Worktop for the liquid side of a drinks kiosk, top face 720 mm above the floor. Datum: booth's front left corner in plan, x right, y back.

- Rests on 40 mm rails centred at x 122 and 500, with pilot holes for 4.2 mm screws at y 300, 1045, 1540.
- Room: side posts reach x 102, hatch leads y 137, rear posts begin at y 1578, the aisle at x 520. A corner post fills x 60–120, y 95–155.
- Ten 12 mm spout stems: x 170, y 290 to 695, every 45.
- Sealer, 25 kg, 260 × 300 case from x 200, y 1100; M6 from below at x 230 and 430, y 1140 and 1360.
- Lift-out drip tray with an 8 mm drain at (385, 695).
- Load cell, M5 at (405, 190) and (420, 190); its M4 overload stop at (467.5, 190).
- Pump rack below, x 298–330, y 220–760.
- Sticky spills, daily washing. 100 a year.

Daily washing with sugar and milk about would soon get under a coating, so I choose bare stainless 304, 2 mm thick. It is a flat laser-cut sheet of 416 × 1,436 mm; the rails give the stiffness.

The sealer is the heaviest load. Taking a 300 mm strip across the 338 mm between the rails, its case bends the sheet to about 31 MPa and sags it about 1 mm, so no fold or rib is needed.

The front left corner is notched 36 mm square and clears the corner post by 20 mm. The left, front and rear edges stay 2 to 3 mm off the posts and leads, so the deck drops in from above.

Spout holes are 12.4 mm for the 12 mm stems. The drain gets 14 mm, so that the tray lifts out without catching. The overload stop needs a thread that 2 mm sheet can't give, so its 5.4 mm hole takes a pressed-in nut.

CAD program (CadQuery, mm):

```python
"""Left deck."""

import cadquery as cq

SKIN = 2
TUBE = 40
LEFT, FRONT, RIGHT, REAR = 60, 95, 1660, 1620  # outer faces of the walls
IN_LEFT, IN_FRONT = LEFT + SKIN + TUBE / 2, FRONT + SKIN + TUBE / 2  # centre lines of the frame
IN_RIGHT, IN_REAR = RIGHT - SKIN - TUBE / 2, REAR - SKIN - TUBE / 2
STEP_X = (230, 705)
HATCH_X = sum(STEP_X) / 2
DOOR_X = (520, 1120)
RAIL_X = (IN_LEFT + TUBE, DOOR_X[0] - TUBE / 2, DOOR_X[1] + TUBE / 2, IN_RIGHT - TUBE)
DECK_SCREW_Y = (300, 1045, 1540)
CLEAR = 5
CLINCH = {3: (4.2, 6.3, 1.5), 4: (5.4, 7.9, 2), 5: (6.4, 8.7, 2)}  # self-clinching nuts: hole, body, height
PASS = {2.5: 2.9, 3: 3.4, 4: 4.5, 5: 5.5, 6: 6.6, 8: 9}
SPOUT_X, SPOUT_Y = 170, [290 + 45 * k for k in range(10)]
TRAY_AT = (325, 495)
DRAIN_AT = (60, 200)
SEALER_AT = (330, 1100)
SEALER_FEET = [(u, v) for u in (-100, 100) for v in (40, 260)]
SCALE_AT, CELL_SCREWS = (HATCH_X, 190), [(-47.5, 0), (-62.5, 0)]


def about(centre, spots):
    return [(centre[0] + u, centre[1] + v) for u, v in spots]


def deck_screws(rails):
    return [(x, y) for x in rails for y in DECK_SCREW_Y]


x0, x1, y0, y1 = IN_LEFT + TUBE / 2 + 2, DOOR_X[0], IN_FRONT + TUBE / 2 + 3, IN_REAR - TUBE / 2 - 2

result = (
    cq.Workplane("XY")
    .polyline([(x0 + 36, y0), (x1, y0), (x1, y1), (x0, y1), (x0, y0 + 36), (x0 + 36, y0 + 36)])
    .close()
    .extrude(-SKIN)
    .edges(cq.selectors.NearestToPointSelector((x0 + 36, y0 + 36, -SKIN / 2)))
    .fillet(4)
    .faces(">Z")
    .workplane(origin=(0, 0, 0))
    .pushPoints(deck_screws(RAIL_X[:2]))
    .hole(CLEAR)
    .pushPoints([(SPOUT_X, y) for y in SPOUT_Y])
    .hole(12.4)
    .pushPoints(about(SEALER_AT, SEALER_FEET))
    .hole(7)
    .pushPoints(about(TRAY_AT, [DRAIN_AT]))
    .hole(14)  # drain
    .pushPoints(about(SCALE_AT, CELL_SCREWS))
    .hole(PASS[5])
    .pushPoints([SCALE_AT])
    .hole(CLINCH[4][0])
)
```
